- Drives the ring gear of a rotary table at 5:1. Datum: lower end of its teeth, z = 0.
- Gear: 90 teeth, normal module 0.8, 20° pressure angle, 18.3° left-hand helix, z 0.8 to 9.3, axis 45.5 mm away.
- Hub below: steel, 18 mm outside at its thinnest, 12 mm H6 bore, open 21 mm down from z = 0. It must carry the torque without play.
- Housing roof at z 9.8; bearing tolerances may lift this part by 0.5 mm.
- Torque 4 N m for 15,000 h at 1,000 rpm, 8 N m peak; runs in grease.
- Teeth cannot be ground in our shop.
- One per table, 1,200 tables a year.

A 5:1 ratio against 90 teeth means 18, right-handed, 16.8 mm over the tips. The teeth are 9 mm long: they start 0.8 mm below the gear and end 0.3 mm under its top. Lifted by 0.5 mm, they still clear the roof by 0.3.

Pinion and shank are one piece of 16MnCr5, turned, hobbed and case-hardened. So small and solid a part keeps its shape well enough in hardening to leave the flanks as hobbed. The shank is then ground true to the teeth.

That shank is ground to 12 s5, which is 12.028 to 12.036 mm (drawn as 12.025), and is 12 long, a press fit that I estimate holds 21 N m against the 8 needed. It is thinner than the 13.2 mm tooth root, so the hob runs out freely over it. An undercut 0.2 mm deep clears the grinding wheel. It takes up the last 1.6 mm of the shank and keeps its 11.6 mm right up to the teeth, because one that stops even 0.4 mm short of them leaves a ring there that the wheel cannot finish.

CAD program (FreeCAD, mm):

```python
"""Pinion shaft. Pinion with a shank that is pressed into the hub. Origin on the axis, 52.2 mm below the lower end of the teeth, which is the brief's z = 0."""

import FreeCAD as App
import Part
from FreeCAD import Vector
from math import acos, atan, cos, degrees, pi, radians, sin, tan

LEAD = 0.5  # half the length of the shank's lead-in
SINK = 0.3  # what the lead-in takes off the shank's radius
OFFSET = 45.5  # output axis to input axis
MODULE, PRESSURE = 0.8, 20
PINION_TEETH, GEAR_TEETH = 18, 90
HELIX = degrees(acos(MODULE * (PINION_TEETH + GEAR_TEETH) / 2 / OFFSET))  # pinion right-handed, gear left-handed
BACKLASH = 0.02  # off the teeth of each wheel; bringing the two axes 0.05 closer takes it all up
PINION_W, GEAR_W = 9, 8.5  # the flanks see 900 MPa at 4 N m on the pinion, and the nitrided gear bears 1,250
ROW_Z = 20.5  # this and the other heights of neighbours only place the teeth over the program's origin
RELIEF_DEEP = 0.2
RACE_RING_H = 6
GEAR_Z = ROW_Z - RACE_RING_H - GEAR_W
ADAPTER_H = 28
PLATE_H = 19
MOUNT_Z = ADAPTER_H + PLATE_H
PINION_DROP = 0.3  # under the gear's top face: the hub's matched pair of bearings may be 0.5 narrower than drawn (ISO 492), which lifts the pinion
PINION_Z = MOUNT_Z + GEAR_Z + GEAR_W - PINION_DROP - PINION_W
SHANK_BORE, SHANK_L = 12, 12
SHANK_D = SHANK_BORE + 0.025  # drawn near the mean interference of H6/s5; it holds 21 N m at the least, and the peak is 8
UNDERCUT_R = 1


def helical_teeth(teeth, width, hand):
    """An involute wheel on z = 0, with a tooth on +x at that face."""
    # Each root is one arc, where the hob leaves two fillets
    pitch_r = teeth * MODULE / cos(radians(HELIX)) / 2
    across = atan(tan(radians(PRESSURE)) / cos(radians(HELIX)))
    base_r, root_r, tip_r = pitch_r * cos(across), pitch_r - 1.25 * MODULE, pitch_r + MODULE
    root_fillet = 0.3 * MODULE

    def half_tooth(r):
        roll = acos(min(base_r / r, 1))
        return pi / 2 / teeth - BACKLASH / 2 / pitch_r + tan(across) - across - (tan(roll) - roll)

    def polar(r, a):
        return Vector(r * cos(a), r * sin(a), 0)

    def spline(points):
        curve = Part.BSplineCurve()
        curve.interpolate(points)
        return curve.toShape()

    foot_r = root_r + root_fillet
    flank = [(r, half_tooth(r)) for r in (foot_r + (tip_r - foot_r) * k / 5 for k in range(6))]
    edges = []
    for k in range(teeth):
        mid, step = 2 * pi * k / teeth, 2 * pi / teeth
        edges += [
            spline([polar(r, mid - a) for r, a in flank]),
            Part.Arc(polar(tip_r, mid - flank[-1][1]), polar(tip_r, mid), polar(tip_r, mid + flank[-1][1])).toShape(),
            spline([polar(r, mid + a) for r, a in reversed(flank)]),
            Part.Arc(polar(foot_r, mid + flank[0][1]), polar(root_r, mid + step / 2), polar(foot_r, mid + step - flank[0][1])).toShape(),
        ]

    # Sweep straight up the axis, turned by a helix
    lead = 2 * pi * pitch_r / tan(radians(HELIX))
    sweep = Part.BRepOffsetAPI.MakePipeShell(Part.Wire([Part.makeLine(Vector(0, 0, 0), Vector(0, 0, width))]))
    sweep.setAuxiliarySpine(Part.makeHelix(lead, width, pitch_r, 0, hand < 0), False, 0)
    sweep.add(Part.Wire(edges))
    sweep.build()
    sweep.makeSolid()
    return sweep.shape()


shank, end = SHANK_D / 2, PINION_Z - SHANK_L

# The undercut is an arc and a straight, so it keeps its full depth right up to the teeth
undercut_x, undercut_z = shank - RELIEF_DEEP + UNDERCUT_R, PINION_Z - UNDERCUT_R
sweep_angle = acos(1 - RELIEF_DEEP / UNDERCUT_R)


def undercut_point(a):
    return Vector(undercut_x - UNDERCUT_R * cos(a), 0, undercut_z - UNDERCUT_R * sin(a))


outline = Part.makePolygon([
    undercut_point(0),
    Vector(shank - RELIEF_DEEP, 0, PINION_Z),
    Vector(0, 0, PINION_Z),
    Vector(0, 0, end),
    Vector(shank - SINK, 0, end),
    Vector(shank, 0, end + 2 * LEAD),
    undercut_point(sweep_angle),
])
undercut = Part.Arc(undercut_point(sweep_angle), undercut_point(sweep_angle / 2), undercut_point(0)).toShape()
profile = Part.Face(Part.Wire(outline.Edges + [undercut]))
shaft = profile.revolve(Vector(0, 0, 0), Vector(0, 0, 1), 360)

teeth = helical_teeth(PINION_TEETH, PINION_W, 1).translated(Vector(0, 0, PINION_Z))

result = shaft.fuse(teeth)
Part.show(result)
```
